Round the drive bay of a soccer robot runs a guard that keeps other robots off the wheels and wiring. The team wants to see both through it.

Heights are from the floor, bearings from the rear:

- Decks: edges at radius 106.6 mm; the lower one's underside is at 7.5 mm and the upper one's top at 70.5 mm. The guard covers both edges.
- Posts: outer faces at radius 107 mm, at ±20°, ±60°, ±100° and ±139°. Each takes 2.2 mm screws at heights of 26 and 52 mm; their heads are 1.8 mm high.
- The guard ends at ±142.7°, where it meets the front wall.
- With its screw heads, it must pass a gauge 220 mm across.
- It comes off for repairs with the decks in place.
- Two a year.

The gauge settles the thickness. From the posts at 107 mm to the gauge at 110 mm there are 3 mm; the screw heads take 1.8 mm, which leaves 1.2 mm. A 1 mm sheet fits with 0.2 mm to spare.

Polycarbonate is clear and takes knocks without shattering. The strip is cut flat on a router with all its holes, as a laser browns and chars polycarbonate, then rolled warm over a form to an inside radius of 107 mm. No mould is needed for two a year.

It is 63 mm high, which covers both deck edges. The strip is open at the front over 74.5 degrees, so it springs apart and comes off with the decks in place. Sixteen 2.6 mm holes, two at each post, hold it. The outermost pair sits only 3.7 degrees from each end, so the ends can't lift and catch another robot.

CAD program (CadQuery, mm):

```python
"""Skirt."""

import math
import cadquery as cq

TAP22_CLEAR = 2.6
DECK_R, DECK_T, BAY_H = 107, 1.5, 60  # the skirt's inside; with its screw heads it passes the 220 gauge
LOWER_Z = 7.5
BAY_Z = LOWER_Z + DECK_T
UPPER_Z = BAY_Z + BAY_H
DECK_Z = UPPER_Z + DECK_T
WALL_T = 1  # skirt and front wall
RECESS_X, RECESS_FLAT, RECESS_R = -57, 20, 48  # the face that the ball meets: its back, half of its flat, its arcs; the league allows a depth of 30
RECESS_CENTRE = (RECESS_X - RECESS_R, RECESS_FLAT)
POST_BEARINGS = (20, 60, 100, -100, -60, -20)
SKIRT_H = DECK_Z - LOWER_Z
SKIRT_SCREW_Z = (-13, 13)  # from the middle of the bay
BAY_MID = BAY_Z + BAY_H / 2
TIP_SKIRT_BEARING = 139


def polar(r, bearing):
    return r * math.cos(math.radians(bearing)), r * math.sin(math.radians(bearing))


def facing(point, z, bearing):
    """At a point, with its z level and along a bearing, and its y up."""
    return cq.Plane(origin=(*point, z), xDir=(*polar(1, bearing + 90), 0), normal=(*polar(1, bearing), 0))


def on_skirt(bearing, z, r=DECK_R):
    return facing(polar(r, bearing), z, bearing)


_span, _lean = math.hypot(*RECESS_CENTRE), math.degrees(math.atan2(RECESS_CENTRE[1], RECESS_CENTRE[0]))
TIP_BEARING = _lean - math.degrees(math.acos((DECK_R**2 + _span**2 - (RECESS_R + WALL_T) ** 2) / (2 * DECK_R * _span)))
SKIRT_SCREW_BEARINGS = (-TIP_SKIRT_BEARING, *sorted(POST_BEARINGS), TIP_SKIRT_BEARING)

skirt = (
    cq.Workplane("XY", origin=(0, 0, LOWER_Z))
    .moveTo(*polar(DECK_R, TIP_BEARING))
    .threePointArc((DECK_R, 0), polar(DECK_R, -TIP_BEARING))
    .lineTo(*polar(DECK_R + WALL_T, -TIP_BEARING))
    .threePointArc((DECK_R + WALL_T, 0), polar(DECK_R + WALL_T, TIP_BEARING))
    .close()
    .extrude(SKIRT_H)
)
for a in SKIRT_SCREW_BEARINGS:
    skirt = skirt.cut(
        cq.Workplane(on_skirt(a, BAY_MID))
        .pushPoints([(0, z) for z in SKIRT_SCREW_Z])
        .circle(TAP22_CLEAR / 2)
        .extrude(2 * WALL_T, both=True)
    )

result = skirt
```
